This shield closes the drive end of a 1.5 kW servo motor, bolts it to the machine and holds the front bearing, which passes on 940 N radial and 235 N axial, preload included, at up to 115 °C. Measured rearward from the mounting face, the machine takes an 80 j6 pilot 2.7 mm high and screws in four 7 mm holes on a 100 mm circle at 45°; an optional 47 x 7 shaft seal starts level with the pilot's end; the 47 x 14 bearing lies from 8.4 to 22.4 mm; and the housing, bored 81 mm, starts at 9.9 mm, with winding resin from 27.5 mm inside a radius of 28 mm. Four stainless M4 socket-head bolts at 46.7 mm radius, at 60° and every 90° on, clamp the aluminium housing over a length of 104 mm, with 1.3 kN each when cold, and must stay below the mounting face, a 3 mm dowel at 210° clocks it, dust must stay out, and we need 12,000 a year.

The mounting ears fill the whole 9.9 mm between machine and housing. Sections that thick trap gas in pressure die casting, so I pour A356 into a gravity die and heat treat it. Pilot, spigot and bearing seat are then turned.

- **Bearing:** it sits in an N7 bore against a shoulder. A groove with a 15° flank takes a bevelled circlip, which leaves no float. Aluminium outgrows the nominal press fit, 0.02 mm, at about 63 °C, so retaining compound has to hold the ring above that.
- **Bolts:** each head lies in a notch 7 mm deep, 3 mm below the mounting face. The 2.9 mm left under it sees 1,300 / 22.6 = 58 MPa when cold. At 115 °C the housing outgrows the bolts by 104 x 0.000007 x 95 = 0.069 mm, which at 20 kN/mm adds 1.4 kN: 2,700 / 22.6 = 119 MPa, still below the 150 MPa or more at which heat-treated A356 yields.
- **Weight:** four pockets, 7 mm deep, lie inside the pilot. The pads between them are cored from behind to a 3 mm web.
- **Dust:** the spigot has a groove 1.2 mm deep, which squeezes a 1.5 mm O-ring by 20%.

The model, in CadQuery:

```python
"""Front shield."""

import math
import cadquery as cq

STOCK = 1
DRAFT = 2  # outside, degrees
CORE_DRAFT = 3  # in pockets, degrees
CAST_R = 1.5  # inside corners
LEAD = 0.5  # lead-in chamfer
PLAY = 0.07  # of a spigot in its bore, at the most
DOWEL_D = 3
DOWEL_IN = 6
DOWEL_ANGLE = 210
DOWEL_SEAT = DOWEL_D - 0.02
DOWEL_DRILL = DOWEL_D - 0.2
REAM_SHORT = 0.5  # a reamer stops so far short of the drill's point
GROOVE_W, GROOVE_DEPTH = 2, 1.2  # 20% squeeze
SPIGOT_L, SPIGOT_WALL, GROOVE_FROM = 5.5, 3.3, 1.6
FRAME = 89.4
HALF = FRAME / 2
FLANGE_T, FLANGE_R = 9.9, 5
BOLT_CIRCLE, MOUNT_HOLE = 100, 7
PILOT_D, PILOT_BORE, PILOT_H = 80, 73, 2.7
BOSS_D = 53  # round the recess for a 17 x 47 x 7 lip seal
LEDGE_D, LEDGE_H = 58, 1.4
POCKET_SPAN, POCKET_DEPTH = 54, 7
MARK_D, MARK_DEPTH, MARK_R, MARK_PADS, MARK_SPREAD = 5, 0.25, 32, (45, 225), 10  # ejector marks, two on each of two pads
WEB = 3
FRONT_SPIGOT_D = 81
TIE_R, TIE_ANGLE, TIE_HOLE = 46.7, 60, 4.5
TIE_SEAT = 7
NOTCH_R, NOTCH_FROM = 4.2, 13.5
FRONT_OD = 47
FRONT_W = 14
FRONT_BEARING_AT = 8.4
FRONT_SEAT = FRONT_OD - 0.02  # N7; retaining compound holds the ring above 63 C, where the aluminium has outgrown this grip
FRONT_SHOULDER_AT = FRONT_BEARING_AT + FRONT_W
FRONT_HUB_D, FRONT_HUB_END, FRONT_THROAT = 54, 25, 40
CLIP_BEVEL = 15
CLIP_GROOVE, CLIP_FLOOR = 50, 1.3  # the groove's diameter, and its width there


def polar(radius, angle):
    return radius * math.cos(math.radians(angle)), radius * math.sin(math.radians(angle))


def lean(height, angle=DRAFT):
    return height * math.tan(math.radians(angle))


def outline(corners):
    """A sketch through corners (x, y) or (x, y, radius)."""
    face = cq.Sketch().polygon([corner[:2] for corner in (*corners, corners[0])])
    for x, y, radius in (corner for corner in corners if len(corner) > 2):
        face = face.reset().vertices(cq.selectors.NearestToPointSelector((x, y, 0))).fillet(radius)
    return face.reset()


def turned(corners):
    """A half section through corners (radius, z), revolved about z."""
    return cq.Workplane("XZ").placeSketch(outline(corners)).revolve(360, (0, 0, 0), (0, 1, 0))


def sector(inner, outer, span, corner):
    """Part of a ring, about +x."""
    a, b = polar(inner, -span / 2), polar(outer, -span / 2)
    c, d = polar(outer, span / 2), polar(inner, span / 2)
    return (
        cq.Sketch()
        .segment(a, b)
        .arc(b, polar(outer, 0), c)
        .segment(c, d)
        .arc(d, polar(inner, 0), a)
        .assemble()
        .reset()
        .vertices()
        .fillet(corner)
        .reset()
    )


def drafted(face, start, height, angle):
    """A sketch drawn from z = start by height, with its sides leaning in."""
    return cq.Workplane("XY", origin=(0, 0, start)).placeSketch(face).extrude(height, taper=angle)


def core(face, start, depth, corner=CAST_R):
    """The steel that forms a pocket: drafted, with a rounded floor. A negative depth goes down."""
    pin = drafted(face, start, depth, CORE_DRAFT)
    return pin.faces(">Z" if depth > 0 else "<Z").edges().fillet(corner)


def blind_hole(size, depth, drill):
    """From z = 0 downward, reamed, with the deeper drill's point."""
    floor = -depth - REAM_SHORT
    return turned([(0, 0), (size / 2, 0), (size / 2, -depth), (drill / 2, -depth), (drill / 2, floor), (0, floor - lean(drill / 2, 20))])


def spigot_outline(bore, face, way):
    """From the root of a spigot, past its O-ring groove, to its chamfered end."""
    radius, root = (bore - PLAY) / 2, bore / 2 - GROOVE_DEPTH
    steps = [(radius, 0), (radius, GROOVE_FROM), (root, GROOVE_FROM), (root, GROOVE_FROM + GROOVE_W), (radius, GROOVE_FROM + GROOVE_W), (radius, SPIGOT_L - LEAD), (radius - LEAD, SPIGOT_L)]
    return [(r, face + way * z) for r, z in steps]


TIE_PLACES = [polar(TIE_R, TIE_ANGLE + 90 * k) for k in range(4)]
MOUNT_PLACES = [polar(BOLT_CIRCLE / 2, 45 + 90 * k) for k in range(4)]
DOWEL_PLACE = polar(TIE_R, DOWEL_ANGLE)
SWEPT = FRAME * 0.72  # a radius that clears every corner
FRONT_PARTING = FLANGE_T + STOCK


def cut_four(body, tool, start=0):
    """Cut with a tool at each quarter turn about z."""
    for k in range(4):
        body = body.cut(tool.rotate((0, 0, 0), (0, 0, 1), start + 90 * k))
    return body


def front_shield_casting():
    top, pilot, spigot, hub = -PILOT_H - STOCK, PILOT_D / 2 + STOCK, FRONT_SPIGOT_D / 2 + STOCK, FRONT_HUB_D / 2
    spigot_end, hub_end, floor = FLANGE_T + SPIGOT_L + STOCK, FRONT_HUB_END + STOCK, FRONT_SHOULDER_AT - STOCK
    inside, bore, throat = FRONT_SPIGOT_D / 2 - SPIGOT_WALL, FRONT_OD / 2 - STOCK, FRONT_THROAT / 2 - STOCK
    tie_x, tie_y = TIE_PLACES[0]
    flange = cq.Sketch().rect(FRAME, FRAME).vertices().fillet(FLANGE_R).reset()
    casting = drafted(flange, FRONT_PARTING, -FLANGE_T - 2 * STOCK, DRAFT)
    casting = casting.union(turned([(0, top), (pilot, top), (pilot + lean(PILOT_H), -STOCK, CAST_R), (pilot + 2, -STOCK), (pilot + 2, 0), (0, 0)]))
    # spigot and bearing hub
    casting = (
        casting
        .union(turned([(0, FLANGE_T), (spigot + CAST_R, FLANGE_T), (spigot + CAST_R, FRONT_PARTING), (spigot + lean(SPIGOT_L), FRONT_PARTING, STOCK), (spigot, spigot_end), (0, spigot_end)]))
        .union(turned([(0, spigot_end), (hub + 1, spigot_end), (hub + 1, hub_end), (0, hub_end)]))
        .cut(turned([(hub - lean(hub_end - FRONT_PARTING), hub_end), (hub, FRONT_PARTING, CAST_R), (inside - lean(SPIGOT_L, CORE_DRAFT), FRONT_PARTING, CAST_R), (inside, spigot_end), (inside, hub_end)]))
        .cut(turned([(0, top), (bore, top), (bore - lean(floor - top), floor, CAST_R), (throat - lean(hub_end - floor, CORE_DRAFT), floor), (throat, hub_end), (0, hub_end)]))
    )
    # the recess inside the pilot, with a ledge round the boss and four deep pockets
    slope = lean(PILOT_H, CORE_DRAFT)
    casting = casting.cut(turned([(BOSS_D / 2, top), (PILOT_BORE / 2, top), (PILOT_BORE / 2 - slope, 0, CAST_R), (LEDGE_D / 2 + slope, 0), (LEDGE_D / 2, -LEDGE_H), (BOSS_D / 2 + slope / 2, -LEDGE_H)]))
    casting = cut_four(casting, core(sector(BOSS_D / 2 - 0.05, PILOT_BORE / 2 + 0.05, POCKET_SPAN, 2.5), top, POCKET_DEPTH - top))
    mark = cq.Workplane(obj=cq.Solid.makeCone(MARK_D / 2, MARK_D / 2 - MARK_DEPTH, MARK_DEPTH))
    for pad in MARK_PADS:
        for side in (1, -1):
            casting = casting.cut(mark.translate((*polar(MARK_R, pad + side * MARK_SPREAD), 0)))
    # the pads between the pockets are cored from behind
    casting = cut_four(casting, core(sector(hub + CAST_R + 0.1, inside - CAST_R - 0.4, 90 - POCKET_SPAN - 12, 2.5), FRONT_PARTING, WEB - FRONT_PARTING), 45)
    # a notch for the head of each tie bolt
    notch = outline([(NOTCH_FROM - 2, HALF + 2), (tie_x - 1.7, tie_y - NOTCH_R, NOTCH_R - 0.4), (tie_x + NOTCH_R, tie_y - NOTCH_R, NOTCH_R - 0.4), (tie_x + NOTCH_R, HALF - 1.2, 1), (tie_x + NOTCH_R + 3.2, HALF + 2)])
    return cut_four(casting, drafted(notch, 0, TIE_SEAT, DRAFT).union(drafted(notch, 0, -STOCK, -DRAFT)))


def clip_flank(radius):
    """Where the bevelled front wall of the circlip's groove lies."""
    return radius, FRONT_BEARING_AT - CLIP_FLOOR - lean(CLIP_GROOVE / 2 - radius, CLIP_BEVEL)


def front_bore_outline():
    bore, groove, throat = FRONT_SEAT / 2, CLIP_GROOVE / 2, FRONT_THROAT / 2
    return [(bore + LEAD, -PILOT_H), (bore, LEAD - PILOT_H), clip_flank(bore), clip_flank(groove), (groove, FRONT_BEARING_AT), (bore, FRONT_BEARING_AT), (bore, FRONT_SHOULDER_AT), (throat, FRONT_SHOULDER_AT), (throat, FRONT_HUB_END + 1)]


pilot = PILOT_D / 2
end, clear = FLANGE_T + SPIGOT_L, FRONT_SPIGOT_D / 2 - SPIGOT_WALL - 2
shield = (
    front_shield_casting()
    .cut(turned([(0, -PILOT_H), (pilot - LEAD, -PILOT_H), (pilot, LEAD - PILOT_H), (pilot, 0), (SWEPT, 0), (SWEPT, -5), (0, -5)]))
    .cut(turned([(0, -PILOT_H), *front_bore_outline(), (0, FRONT_HUB_END + 1)]))
    .cut(turned([(SWEPT, FLANGE_T), *spigot_outline(FRONT_SPIGOT_D, FLANGE_T, 1), (clear, end), (clear, FRONT_HUB_END), (0, FRONT_HUB_END), (0, FRONT_HUB_END + 2), (SWEPT, FRONT_HUB_END + 2)]))
    .cut(cq.Workplane("XY").pushPoints(MOUNT_PLACES).circle(MOUNT_HOLE / 2).extrude(FLANGE_T))
    .cut(cq.Workplane("XY").pushPoints(TIE_PLACES).circle(TIE_HOLE / 2).extrude(FLANGE_T))
    .cut(blind_hole(DOWEL_SEAT, DOWEL_IN, DOWEL_DRILL).translate((*DOWEL_PLACE, FLANGE_T)))
)

result = shield
```
